A quadcopter's motor sits at the end of this arm, whose root is clamped in a 7 mm gap between two plates. Take the outer root screw as datum, with x outward and y toward the body's end: the inner screw is at -12, -12.5 mm, the plates' sides at x = 5.5, the body's centre line, where the opposite root begins, at x = -17.5, and the motor axis at 70.9, 38.4. Both screws are M3 and locate the arm, and the upper plate is 3.5 mm thick. Motors have either M2 holes in pairs 12 and 16 mm apart or M3 in pairs 16 and 19 mm apart, are up to 28 mm across and have a 6 mm shaft clip below. They reach 70 °C and pull 4.5 N; a hard landing gives 25 N, upward or sideways. Pilots replace broken arms at the field, sliding them in sideways. Fifty a year.

Landing sets the section. The slim shank begins 53 mm from the motor, so 25 N bends it with 1,330 N mm. At 11 mm wide and 8.5 mm thick, with rounded top edges, it sees 11.5 MPa. ASA printed flat and solid breaks at about 35 along its layers, and it bears the motor's heat. A 4 mm shank would see 45.

The root is cut down to 7 mm to enter the gap. This leaves a shoulder 0.1 mm from the upper plate's edge, which stops the arm from turning far if the clamp slips. The 12 mm tongue follows the line of the two screws, whose holes are drilled to 3.1 mm. Its end is chamfered 1 mm above and below, to find the gap.

The pad is 4 mm thick and 29.5 mm across, so the largest motor clears the wall inboard of it by 0.75 mm. Crossed slots fit the M2 motors, four holes the M3 ones, and a 6.5 mm hole the clip. A ramp through the wall lets a small motor's leads out.

The part in build123d (millimetres):

```python
"""Right arm. The origin lies on the underside, 1 mm from the outer root screw toward the body's end."""

import math
from build123d import *

DIAGONAL = 250
MOTOR_X = MOTOR_Y = DIAGONAL / 2 * math.cos(math.radians(45))
BODY_W = 46
GAP = 7
POST_X = 17.5
SPACER_Y = 50
ROOT_Y = 51  # where the arm's centre line crosses x = POST_X, measured from the body's middle
BOLT_X, BOLT_Y = 5.5, 37.5  # the inner bolt of each arm
BOLT_HOLE = 3.4  # clears M3
ROOT_HOLE = 3.1  # drilled snug on M3 in the arms and both plates, so that the screws locate the arm
LEAD_IN = 0.3  # chamfer of bed edges and bolt holes
SNUG = 0.1  # an arm's shoulder to the upper plate's edge, and root to root
ARM_T, SHANK_W, SHANK_R = 8.5, 11, 3
ARM_L = math.hypot(MOTOR_X - POST_X, MOTOR_Y - ROOT_Y)
SWEEP = math.degrees(math.atan2(MOTOR_Y - ROOT_Y, MOTOR_X - POST_X))
PAD_D, PAD_T, PAD_BLEND = 29.5, 4, 18  # the whole pad is the seat: motors to 28 across turn 0.75 clear of its wall
SEAT_WALL, HORN_R = 2, 2.5  # the wall stands inboard of the seat, and has rounded ends
LEAD_W, LEAD_RAMP = 5, 12  # an 1806's three leads rise through the wall's middle to the shank's back
LEAD_ANGLE, LEAD_SIDE = 45, 2.25  # a larger motor's leads pass the wall's ends, which are cut back this far from their line
ROUND_FROM, ROUND_TO = 27, 57  # the rounded length of the shank
HEEL_X, HEEL_Y, HEEL_R = 12, -18, 6  # lobe of the root, toward the middle of the body
POCKET_X, POCKET_Y, POCKET_D, POCKET_DEPTH = 8, -12, 8, 5.5  # open under that lobe, clear of the load's path
CROOK, CROOK_R = 20, 15  # where the lobe runs into the shank
TOE_Y, TOE_R = 15, 20  # side of the root toward the end of the body
TUCK, TUCK_R = 3, 1.5  # the lobes reach so far between the plates
TONGUE_W, TONGUE_LEAD = 12, 1  # the clamped tongue runs along both screws; its end is chamfered to find the gap
RELIEF_D = 6.5  # clears the motor's shaft clip
M2_SLOT_W, M2_LONG, M2_SHORT, SLOT_ANGLE = 2.4, 16, 12, 45  # 1806 motor: M2, 16 x 12
M3_ALONG, M3_ACROSS = 19, 16  # 2204 to 2206 motors: M3, 19 x 16
ON_BED = (Align.CENTER, Align.CENTER, Align.MIN)
ROOT_SCREWS = [(0, SPACER_Y - ROOT_Y), (BOLT_X - POST_X, BOLT_Y - ROOT_Y)]  # from the arm's origin


def level(part, z):
    return part.faces().filter_by(Plane.XY).filter_by_position(Axis.Z, z - 0.01, z + 0.01)


def nearest(sketch, point):
    return sketch.vertices().sort_by_distance(point)[0]


slot_angle = SLOT_ANGLE

along = Plane.XY.rotated((0, 0, SWEEP))  # x runs along the shank
on_shank = along.from_local_coords
pad = along.shift_origin(on_shank((ARM_L, 0)))
side, butt = BODY_W / 2 - POST_X, SNUG / 2 - POST_X
heel, crook = (HEEL_X, HEEL_Y), on_shank((CROOK, -SHANK_W / 2))
toe = on_shank(((TOE_Y - SHANK_W / 2 * along.x_dir.X) / along.x_dir.Y, SHANK_W / 2))
neck = [on_shank((ARM_L, way * SHANK_W / 2)) for way in (-1, 1)]
# The tongue's flanks lie either side of the line through its screws
(_, outer_y), (inner_x, inner_y) = ROOT_SCREWS
slope = (inner_y - outer_y) / inner_x
rise = TONGUE_W / 2 * math.hypot(1, slope)
tuck = side - TUCK
toe_side = [(tuck, TOE_Y), (tuck, outer_y + rise + slope * tuck)]
tip = [(butt, outer_y + rise + slope * butt), (butt, HEEL_Y), ((HEEL_Y - outer_y + rise) / slope, HEEL_Y)]
heel_side = [(tuck, outer_y - rise + slope * tuck), (tuck, HEEL_Y)]
with BuildPart() as piece:
    with BuildSketch() as plan:
        Polygon(*toe_side, *tip, *heel_side, heel, crook, *neck, toe, align=None)
        SlotCenterPoint(on_shank((ARM_L - SEAT_WALL / 2, 0)), pad.origin, PAD_D)
        fillet([nearest(plan, on_shank((ARM_L - PAD_D / 2 - SEAT_WALL, way * SHANK_W / 2))) for way in (-1, 1)], PAD_BLEND)
        fillet(nearest(plan, crook), CROOK_R)
        fillet(nearest(plan, toe), TOE_R)
        fillet(nearest(plan, heel), HEEL_R)
        fillet([nearest(plan, corner) for corner in toe_side + heel_side], TUCK_R)
    extrude(amount=ARM_T)
    with Locations(*ROOT_SCREWS):
        Hole(ROOT_HOLE / 2)
    # Rebate for the upper plate; its shoulder faces the plate's edge
    with Locations((side + SNUG, 0, GAP)):
        Box(BODY_W, BODY_W, ARM_T, align=(Align.MAX, Align.CENTER, Align.MIN), mode=Mode.SUBTRACT)
    chamfer(level(piece, 0).edges(), LEAD_IN)
    with Locations((POCKET_X, POCKET_Y)):
        Cylinder(POCKET_D / 2, POCKET_DEPTH, align=ON_BED, mode=Mode.SUBTRACT)
    # With its two screws out, the arm slides out sideways; the spare finds the gap by these chamfers
    with BuildSketch(Plane.XZ):
        with Locations((butt, 0), (butt, GAP)):
            RegularPolygon(TONGUE_LEAD, 4)
    extrude(amount=BODY_W, mode=Mode.SUBTRACT)
    # Rounded back of the shank
    with BuildSketch(Plane(on_shank((ROUND_FROM, 0)), x_dir=along.y_dir, z_dir=along.x_dir)):
        with Locations((0, ARM_T)):
            Rectangle(2 * SHANK_W, 2 * SHANK_R)
        RectangleRounded(SHANK_W, 2 * ARM_T, SHANK_R, mode=Mode.SUBTRACT)
    extrude(amount=ROUND_TO - ROUND_FROM, mode=Mode.SUBTRACT)
    # Motor seat, the rounded ends of its wall, and the ramp for the leads
    with BuildSketch(pad.offset(PAD_T)):
        Circle(PAD_D / 2)
    extrude(amount=ARM_T, mode=Mode.SUBTRACT)
    for way in (-1, 1):
        lead = (-along.x_dir).rotate(Axis.Z, way * LEAD_ANGLE)
        with BuildSketch(Plane(pad.origin, x_dir=Vector(0, 0, 1).cross(lead), z_dir=lead)):
            with Locations((0, PAD_T)):
                Rectangle(PAD_D + 2 * SEAT_WALL, ARM_T, align=(Align.CENTER, Align.MIN))
            with Locations((-way * (LEAD_SIDE + PAD_D / 2), 0)):
                RectangleRounded(PAD_D, 2 * ARM_T, HORN_R, mode=Mode.SUBTRACT)
        extrude(amount=PAD_D, mode=Mode.SUBTRACT)
    with BuildSketch(Plane(pad.origin, x_dir=along.x_dir, z_dir=-along.y_dir)):
        Polygon((0, PAD_T), (0, ARM_T), (-PAD_D / 2 - LEAD_RAMP, ARM_T), (-PAD_D / 2, PAD_T), align=None)
    extrude(amount=LEAD_W / 2, both=True, mode=Mode.SUBTRACT)
    # Shaft relief, crossed slots and motor holes; their edges stay square, for the screw heads to bear on
    with BuildSketch(pad):
        Circle(RELIEF_D / 2)
        SlotCenterToCenter(M2_LONG, M2_SLOT_W, rotation=slot_angle)
        SlotCenterToCenter(M2_SHORT, M2_SLOT_W, rotation=-slot_angle)
        with GridLocations(M3_ALONG, 0, 2, 1):
            Circle(BOLT_HOLE / 2)
        with GridLocations(0, M3_ACROSS, 1, 2):
            Circle(BOLT_HOLE / 2)
    extrude(amount=PAD_T, mode=Mode.SUBTRACT)

result = piece.part
```
